Upright boxes, 310 mm high, 220 mm deep and up to 40 mm thick, are lowered by a robot into a rack whose dividers stand at 51 mm pitch on a 3 mm metal tray, and each divider must guide a box in and keep it from leaning. Measured from the tray's floor and the front of its back wall, the divider has a floor screw, M3 from below, 201 mm out, and a slot in the back wall, 8.4 mm wide and 30.4 mm high before the tray is painted, centred 109 mm up; at the two end dividers of a rack this slot is open on the outer side, where the rack's cheek stands 1.2 mm from the divider; the tray's inner corner has a 4 mm radius and its floor ends 250 mm out. The gripper's fingers need the room above 180 mm, and 1,400 dividers are needed a year.

The pitch leaves 11 mm beside the thickest box. I use 8 mm ABS sheet, which gives each box 3 mm of play and still has room for an M3 thread in its edge. The flat outline is routed, so it needs no mould.

The divider is 177 mm high at the back, over half the box's height and below the fingers. In front it steps down to 85 mm and leaves most of the box's spine free. Where boxes enter, the edges are bevelled 2.5 mm on both faces. The mouth is then 48 mm wide instead of 43.

A tab, 30 mm high, enters the back wall's slot by 2.5 mm and stays inside its 3 mm. It is milled to 7.8 mm thick, equally from both faces. Extruded sheet sold as 8 mm can measure up to 8.4 mm, and paint narrows the slot to about 8.2 mm, so a tab with the full thickness of a thick sheet would not go in. At 7.8 mm it has about 0.2 mm of room on each side. The milling starts 0.5 mm in front of the wall, which keeps the full thickness out of the slot. Rounded notches above and below let the cutter finish the tab's shoulders. The lower rear corner is cut off by 6 mm to clear the tray's bend. One screw, in a thread 12 mm deep, then holds it.

The part in CadQuery (millimetres):

```python
"""Divider, in the robot's coordinates: the front of the tray's back wall lies at x = -109, the tray's floor at z = 741, and out from the wall is toward -x."""

import cadquery as cq

PITCH = {2: 0.4, 2.5: 0.45, 3: 0.5, 4: 0.7, 5: 0.8, 6: 1, 8: 1.25, 10: 1.5}
COLUMN_X = 106
RACK_AT = 738
TRAY = 3
DIVIDER = 8
DIVIDER_FRONT = 351
DIVIDER_STEP = 826
DIVIDER_RISER = 256
DIVIDER_BROW = 231
DIVIDER_TOP = 918
DIVIDER_TAB, DIVIDER_TAB_Z, DIVIDER_SCREW_X, DIVIDER_BEVEL = 30, 850, 310, 2.5
DIVIDER_TAB_THICK = 7.8  # enters the painted slot, however thick the sheet is


def tapped(place, size, depth):
    """Blind threads, with the tap drill two pitches deeper."""
    core = round(size - PITCH[size], 2)
    thread = cq.Workplane("XY", origin=place).circle(size / 2).extrude(depth)
    drill = cq.Workplane("XY", origin=place).circle(core / 2).extrude(depth + 2 * PITCH[size])
    return thread.union(drill)


TRAY_TOP, TRAY_BACK = RACK_AT + TRAY, -COLUMN_X - TRAY


def divider_outline():
    """A tab at the back, and the stepped edge that the boxes meet: corners (x, z) or, rounded, (x, z, radius)."""
    back, low, high = TRAY_BACK - 0.1, DIVIDER_TAB_Z - DIVIDER_TAB / 2, DIVIDER_TAB_Z + DIVIDER_TAB / 2
    tab = [(back, low - 20), (back - 4, low - 12, 4), (back - 4, low, 3.2), (back + TRAY - 0.4, low), (back + TRAY - 0.4, high), (back - 4, high, 3.2), (back - 4, high + 12, 4), (back, high + 20)]
    entry = [(-DIVIDER_BROW, DIVIDER_TOP, 4), (-DIVIDER_RISER, DIVIDER_STEP, 5), (-DIVIDER_FRONT, DIVIDER_STEP, 4), (-DIVIDER_FRONT, TRAY_TOP)]
    return [(back - 6, TRAY_TOP), (back, TRAY_TOP + 6), *tab, (back, DIVIDER_TOP), *entry]


corners = divider_outline()
divider = cq.Workplane("XZ").polyline([p[:2] for p in corners]).close().extrude(DIVIDER / 2, both=True)
for x, z, radius in (p for p in corners if len(p) > 2):
    divider = divider.edges("|Y").edges(cq.selectors.NearestToPointSelector((x, 0, z))).fillet(radius)

divider = (
    divider.faces("<Y or >Y")
    .edges()
    .filter(lambda e: e.Center().x < TRAY_BACK - 20 and e.Center().z > TRAY_TOP + 1)
    .chamfer(DIVIDER_BEVEL)
)

# the tab is milled from both faces, from just in front of the wall
for s in (-1, 1):
    divider = divider.cut(
        cq.Workplane("XY")
        .box(TRAY + 1, 1, DIVIDER_TAB + 1)
        .translate((TRAY_BACK + TRAY / 2, s * (DIVIDER_TAB_THICK + 1) / 2, DIVIDER_TAB_Z))
    )

divider = divider.cut(tapped((-DIVIDER_SCREW_X, 0, TRAY_TOP), 3, 12))

result = divider
```
